When a breaker is withdrawn, this plate must drop 32 mm and cover six live openings. Positions are for the raised state: x from the middle, z from the cradle's floor.

- Conductors 64 x 20 mm pass at x = 0 and ±95, z = 102 and 214, up to 0.8 mm high or low.
- A fixed mask behind has 68 x 23 mm windows on those centres.
- Four fixed 8 mm posts at x = ±120, z = 146 and 266 guide the plate; their heads leave 3.3 mm.
- Side grooves, 3.7 mm wide, have floors at x = ±153.6, from z = 208 to 222.
- Two levers lift from below at x = ±162 to 167, z = 322, with 20 N in all.
- Return springs of 0.5 mm wire hook in at x = ±157, near z = 308.
- Lowered, it is padlocked through the mask's 6.5 mm hole at (132, 165).

Guides limit it to ±154.7 below z = 192, side plates to ±167.5 above. As the breaker is racked, a screw head on each of its rails crosses the plate's plane at z = 137 to 147, reaching in to x = ±149.9. 690 V; 2,000 a year.

Six windows, four guide slots and two ears, all in one plane: a sheet part. I rout it from 3 mm GPO-3 laminate, which insulates and resists tracking, and which leaves 0.3 mm of play under the post heads.

The windows are 68 x 27 mm, so a raised shutter clears the conductors by 3.5 mm above and below. After the 32 mm drop a window's upper edge lies 7 mm below the mask's opening. Solid plate then covers all six openings. With the lower posts at z = 146 it wouldn't: their slots would come down to z = 105.85, and each would leave a gap 8.3 mm wide and 7.65 mm high at the top of an outer lower opening, through which a screwdriver can reach live metal. Slots without overtravel would still come down to z = 109.85, and the openings reach up to 113.5.

So I draw the lower slots for posts 12 mm higher, at z = 158. Lowered, these slots end 4.35 mm above the lower openings, and the upper slots 0.35 mm above the upper ones; 6.5 mm of plate is left between the lower slots and the windows over them. I ask the rear frame's designer to move the lower posts' seats up 12 mm, with their ribs 12 mm longer and their cores let through the cross rib behind, and the mask's designer to move its lower post holes as far. The plate doesn't fit posts at z = 146.

The post slots are 8.3 mm wide. Their upper ends land on the posts at exactly 32 mm, so the posts end the fall; below, they leave 4 mm of overtravel for the levers. The edges at x = ±153 run in the side grooves. Below z = 176 they step in to ±148, which clears the rails' screw heads by 1.9 mm.

At the top, ears reach out to ±167 with their undersides at z = 322, over the levers. Inboard of them, 2 mm holes at x = ±157, z = 310 take the spring hooks. The padlock hole is drawn at z = 197, so it comes down to 165.

The model, in CadQuery:

```python
"""Shutter."""

import cadquery as cq

SIDES = (-1, 1)
SHACKLE_HOLE = 6.5
POLE_PITCH = 95
POLES_X = (-POLE_PITCH, 0, POLE_PITCH)
BAR_T = 20
ROWS_Z = (92 + BAR_T / 2, 92 + 112 + BAR_T / 2)
BAYS = [(x, z) for z in ROWS_Z for x in POLES_X]
SHUTTER_Y = 314.85
SHUTTER_T = 3
SHUTTER_DROP = 32
SHUTTER_EAR_Z = 307
SHUTTER_LOCK = (132, 165)
# the lower posts stand high enough for their slots to end above the mask's openings when shut
SHUTTER_POSTS = [(s * 120, z) for s in SIDES for z in (158, 266)]
SHUTTER_SPRING_X = 157
CONDUCTOR_W = 64


def make_shutter():
    # corners (x, z, radius) of the right-hand half
    half = [(148, 78, 4), (148, 176, 3), (153, 181, 3), (153, SHUTTER_EAR_Z, 1.6), (160, SHUTTER_EAR_Z, 1.5),
            (160, 322, 1.6), (167, 322, 0), (167, 333, 2), (135, 333, 4), (127, 310, 4)]
    corners = [(x, z) for x, z, _ in half] + [(-x, z) for x, z, _ in half[::-1]]

    # XZ extrudes towards -y, so the sketches lie on the far face
    plane = cq.Workplane("XZ", origin=(0, SHUTTER_Y + SHUTTER_T, 0))
    piece = plane.polyline(corners).close().extrude(SHUTTER_T)
    for x, z, radius in half:
        if radius:
            piece = (
                piece.edges("|Y")
                .filter(lambda e: abs(abs(e.Center().x) - x) < 1e-3 and abs(e.Center().z - z) < 1e-3)
                .fillet(radius)
            )

    windows = (
        plane.pushPoints(BAYS)
        .rect(CONDUCTOR_W + 4, BAR_T + 7)
        .extrude(SHUTTER_T)
        .edges("|Y")
        .fillet(2.5)
    )

    low, high = -4, SHUTTER_DROP - 0.15
    slots = (
        plane.pushPoints([(x, z + (low + high) / 2) for x, z in SHUTTER_POSTS])
        .slot2D(high - low + 8.3, 8.3, 90)
        .extrude(SHUTTER_T)
    )

    # shut, it can be padlocked to the mask
    lock = (
        plane.pushPoints([(SHUTTER_LOCK[0], SHUTTER_LOCK[1] + SHUTTER_DROP)])
        .circle(SHACKLE_HOLE / 2)
        .extrude(SHUTTER_T)
    )
    springs = (
        plane.pushPoints([(s * SHUTTER_SPRING_X, SHUTTER_EAR_Z + 3) for s in SIDES])
        .circle(2 / 2)
        .extrude(SHUTTER_T)
    )
    return piece.cut(windows).cut(slots).cut(lock).cut(springs)


result = make_shutter()
```
